In a small teaching robot, each gearmotor lies in an open cradle and something has to keep it there. Students fit that part by thumb, without tools. We need 400 a year.

Datum: the motor's axis, heights measured upward from it.

- The gearbox is 9 mm long and its flat top is at 6 mm. Its outer end lies 0.3 mm from an upright wall.
- The cradle's outer faces are 13.8 mm apart and its top is at 6 mm. Each face has a recess 0.7 mm deep and 11 mm long, starting at that wall, its roof at 2 mm and 2.4 mm high.
- A circuit board's lead ends hang down to 16.6 mm.
- The wheel pushes up with as much as 3.3 N. It acts 29.8 mm from the can's tail, on which the motor would pivot; the gearbox's middle is 18.3 mm from the tail.
- The gearbox mustn't rattle, whatever its tolerance.

The clip's middle lies 17.6 mm from the can's tail, so holding 3.3 N at the wheel takes 3.3 x 29.8 / 17.6 = 5.6 N there. A rigid bridge would either rattle or jam, so the part includes a spring.

It is a saddle 10.6 mm wide with two legs 1.6 mm thick. Their barbs reach 0.5 mm into the cradle's recesses. Going on, a leg bends 0.5 mm over 9.4 mm, a strain of 1.5 x 1.6 x 0.5 / 9.4² = 1.4%, which PETG stands.

Inside, a hairpin grows from one leg, turns back near the other and ends in a round nose on the centre line. The nose stands at 5.6 mm, so the gearbox bends it 0.4 mm. I estimate 6 N, to be measured. The stress at its root is 6 x 7 / (10.6 x 1.6² / 6) = 9 MPa, low enough to limit creep.

The whole part is one profile, printed solid on its side, so the layers run along the legs and the hairpin instead of across them.

CAD program (FreeCAD, mm):

```python
"""Motor clip. A saddle round the motor's axis, x across and y up: its legs click into the cradle, and a hairpin in it presses the gearbox on the floor"""

import math

import FreeCAD as App
import Part
from FreeCAD import Vector

SNUG = 0.1
BARB = 0.5
SLIT = 0.9
WHEEL_D = 34
AXLE_Z = WHEEL_D / 2
MOTOR_D = 12
CRADLE_HALF = 6.9
CLIP_W, CLIP_T, CLIP_NOSE = 10.6, 1.6, 0.8
CLIP_CATCH_Z, CLIP_FOOT_Z = 19, 17
CLIP_PRELOAD = 0.4  # the gearbox bends the clip's hairpin this far, and is pressed down with 6 N


def lines(*points):
    """Straight edges of the profile from point to point."""
    return Part.makePolygon([Vector(x, y, -CLIP_W / 2) for x, y in points]).Edges


def arc(*points):
    """An arc of the profile by its start, a point on it and its end."""
    return Part.Arc(*[Vector(x, y, -CLIP_W / 2) for x, y in points]).toShape()


def mirrored(points):
    """The corners of a symmetric outline from those of its +x half."""
    return [*points, *[(-x, y) for x, y in reversed(points)]]


catch, foot, nose = CLIP_CATCH_Z - AXLE_Z, CLIP_FOOT_Z - AXLE_Z, MOTOR_D / 2 - CLIP_PRELOAD
leg_in, tip, bend = CRADLE_HALF + SNUG, CRADLE_HALF - BARB, CLIP_T + SLIT / 2
leg_out, middle = leg_in + CLIP_T, nose + CLIP_NOSE + bend
bend_x, root = leg_in - SLIT - bend, middle + bend + SLIT
nose_r = (CLIP_NOSE + CLIP_T) / 2
nose_x = math.sqrt(nose_r**2 - (nose_r - CLIP_NOSE)**2)  # where the nose meets the underside of the hairpin

saddle = mirrored([(leg_in, root), (leg_in, catch), (tip, catch), (tip, catch - 0.4), (leg_in + 0.2, foot), (leg_out, foot), (leg_out, root + CLIP_T)])
profile = Part.Wire([
    *lines(*saddle[:-1], (-leg_in, middle + SLIT / 2), (bend_x, middle + SLIT / 2)),
    arc((bend_x, middle + SLIT / 2), (bend_x + SLIT / 2, middle), (bend_x, middle - SLIT / 2)),
    *lines((bend_x, middle - SLIT / 2), (0, middle - SLIT / 2)),
    arc((0, middle - SLIT / 2), (-nose_r, nose + nose_r), (nose_x, middle - bend)),
    *lines((nose_x, middle - bend), (bend_x, middle - bend)),
    arc((bend_x, middle - bend), (bend_x + bend, middle), (bend_x, middle + bend)),
    *lines((bend_x, middle + bend), (-leg_in, middle + bend), saddle[-1], saddle[0]),
])
clip = Part.Face(profile).extrude(Vector(0, 0, CLIP_W))

# the edges along z are the ones centred on z = 0
shoulders = [e for e in clip.Edges if abs(e.CenterOfMass.z) < 0.01 and e.CenterOfMass.y > root + CLIP_T - 0.01]
clip = clip.makeFillet(CLIP_T / 2, shoulders)
roots = [e for e in clip.Edges if abs(e.CenterOfMass.z) < 0.01 and abs(abs(e.CenterOfMass.x) - leg_in) < 0.01 and e.CenterOfMass.y > middle]
clip = clip.makeFillet(0.4, roots)

result = clip
Part.show(result)
```
